Design the pointer of a 160 mm dial gauge, which turns through 270° in front of the dial and is driven with a torque of only about 0.15 N·mm. It sits on a hub with a 3.6 mm spigot on the axis and carries an insulating pin of 0.19 g, with a 1.6 mm spigot, 11 mm from the axis on the side of the tip; the finest scale marks run from 62 to 67 mm radius, and a zero stop touches its flank at 59 mm. Behind the axis, a fixed column allows it 34 mm of radius. Yearly need: 10,000.

So little torque calls for a light, balanced blade. It is blanked from 0.5 mm aluminium 5052-H32 and painted.

The tip reaches 64 mm, 2 mm into the finest marks. The last 8 mm are a parallel needle 1 mm wide, so the zero stop at 59 mm meets a straight flank. Toward the axis the blade widens to about 10 mm round the 3.7 mm hub hole. The pin's hole is 1.7 mm.

The tail is short, 27.5 mm, and spreads to about 16 mm, because the column limits its radius; its corners stay within 29 mm. With that width the bare blade balances closely about the axis.

The pin is not balanced out. It leaves 0.19 g x 11 mm = 2 g·mm, or 0.02 N·mm, which is a noticeable share of the torque. A heavier tail would remove it; I accept it here, and it must be checked in calibration.

CAD program (build123d, mm):

```python
"""Pointer."""

from collections import namedtuple
from math import dist, radians
from build123d import *

Sheet = namedtuple("Sheet", "t corners holes windows bends", defaults=((), ()))


def k_factor(radius, t):
    return 0.38 if radius <= t else 0.43 if radius <= 3 * t else 0.5


def allowance(angle, radius, t):
    return radians(abs(angle)) * (radius + k_factor(radius, t) * t)


POINTER_L = 64
POINTER_TAIL = 27.5
NEEDLE_W = 1
DRIVE_AT = 11
POINTER_SIDE = [(-POINTER_TAIL, 9, 2), (-8, 2.5, 3), (0, 5.5, 6), (7, 2.6, 3), (56, NEEDLE_W / 2, 0), (POINTER_L, NEEDLE_W / 2, 0.3)]
POINTER = Sheet(0.5, [(x, -y, r) for x, y, r in POINTER_SIDE] + POINTER_SIDE[::-1], [(3.7, 0, 0), (1.7, DRIVE_AT, 0)])


def profile(corners):
    """A closed sketch through corners (x, y) or (x, y, radius)."""
    with BuildSketch() as sketch:
        with BuildLine():
            Polyline([c[:2] for c in corners], close=True)
        make_face()
        for r in {c[2] for c in corners if any(c[2:])}:
            fillet([v for v in sketch.vertices() for c in corners if c[2:] == (r,) and dist(c[:2], (v.X, v.Y)) < 1e-6], r)
    return sketch.sketch


def folded(flat, bend, t):
    """A sketched bend: the flange swings about the bend's axis, and the bend zone becomes an arc."""
    line, span = Line(bend.start, bend.end), allowance(bend.angle, bend.radius, t)
    out = Vector(0, 0, 1).cross(line % 0)
    root = line @ 0.5 - out * span / 2 + (0, 0, t / 2)
    axis = Axis(root + (0, 0, (bend.radius + t / 2) * (1 if bend.angle > 0 else -1)), line % 0)
    with BuildPart() as cut:
        add(flat)
        with BuildSketch(Plane(root, x_dir=line % 0, z_dir=out)) as section:
            Rectangle(line.length, t)
        extrude(amount=span, mode=Mode.SUBTRACT)
    base, flange = sorted(cut.solids(), key=lambda s: s.distance_to(root))
    with BuildPart() as bent:
        add(base)
        revolve(section.sketch.face(), axis if bend.angle > 0 else -axis, abs(bend.angle))
        add(flange.translate(-out * span).rotate(axis, bend.angle))
    return bent.part


sheet = POINTER

with BuildPart() as flat:
    with BuildSketch():
        add(profile(sheet.corners))
        for window in sheet.windows:
            add(profile(window), mode=Mode.SUBTRACT)
        for d, x, y in sheet.holes:
            with Locations((x, y)):
                Circle(d / 2, mode=Mode.SUBTRACT)
    extrude(amount=sheet.t)
part = flat.part
for bend in reversed(sheet.bends):
    part = folded(part, bend, sheet.t)

result = part
```
